A wafer robot's hand is held from one side by a bar. The hand's top face is the datum. Its 4 mm dowel stands 4.5 mm out of that face, and the hand must turn about it for setting, then be clamped by two M4 screws that come up 36 mm to either side. The other end of the bar rests on an upright 174 mm to the side, 14 mm thick and 36 mm wide, whose top lies 2.5 mm above the datum and has two M5 threads 20 mm apart. A load of 1 kg hangs 275 mm ahead of the dowel. Twist in the bar may lower it by 0.5 mm at most. It is splashed with water, slurry and dilute cleaners, and 200 are needed a year.

Twist decides the material. The load makes 9.81 × 0.275 = 2.7 N m about the bar, over 117 mm of free length. In a section of 36 × 8 mm that lowers the load by about 0.2 mm in steel and 0.6 mm in aluminium, so the bar is milled from 304, which also stands the splashing.

The root is a solid block, 100 mm long and 10.5 mm thick, flat on the hand's face. Beyond it the underside steps up 2.5 mm to the upright. Both seats are cut in one set-up, so the hand lies parallel to the upright's top.

A blind hole of 4.04 mm, 5.5 mm deep, takes the dowel with just enough play to turn. The M4 threads are cut in the bar itself, where the thick root gives them length. At the upright the M5 screws are countersunk, so nothing stands above the bar, and the outer corners are bevelled 3.5 mm.

The part in CadQuery (millimetres):

```python
"""Upper hand bar."""

import cadquery as cq

CLEARANCE = {2: 2.4, 2.5: 2.9, 3: 3.4, 4: 4.5, 5: 5.5, 6: 6.6}
PILOT_PLAY = 0.04
BAR_W = 36
BAR_T = 8
UPRIGHT_X = 174
UPRIGHT_T = 14
UPRIGHT_SCREW_Y = 10
BRACKET_BEVEL = 3.5
UPPER_BAR_Z = 710
SHANK_W = 100
HAND_SCREW_X = 36
UPPER_HAND_Z = 701.5
HAND_T = 6

UPRIGHT_HOLES = [(0, side * UPRIGHT_SCREW_Y) for side in (-1, 1)]
HAND_HOLES = [(side * HAND_SCREW_X, 0) for side in (-1, 1)]


def pilot(d, depth):
    """A blind hole up from the origin, with the drill's point at its end."""
    return (
        cq.Workplane("XZ")
        .polyline([(0, 0), (d / 2, 0), (d / 2, depth), (0, depth + 0.3 * d)])
        .close()
        .revolve(360, (0, 0), (0, 1))
    )


def hand_bar(profile):
    """From the hand's root at the origin out to the upright; of steel, as the hand's overhang twists it."""
    return (
        cq.Workplane("XZ")
        .polyline(profile)
        .close()
        .extrude(BAR_W / 2, both=True)
        .faces(">X")
        .edges("|Z")
        .chamfer(BRACKET_BEVEL)
        .faces(">Z")
        .workplane(origin=(UPRIGHT_X, 0, 0))
        .pushPoints(UPRIGHT_HOLES)
        .cskHole(CLEARANCE[5], 2 * 1.12 * 5, 90)
        .cut(pilot(4 + PILOT_PLAY, 5.5))  # the hand's dowel turns in it
        .faces(">Z")
        .workplane(origin=(0, 0, 0))
        .pushPoints(HAND_HOLES)
        .hole(4)
    )


rise, root, end = UPPER_BAR_Z - UPPER_HAND_Z - HAND_T, SHANK_W / 2, UPRIGHT_X + UPRIGHT_T / 2

result = hand_bar([(-root, 0), (root, 0), (root, rise), (end, rise), (end, rise + BAR_T), (-root, rise + BAR_T)])
```
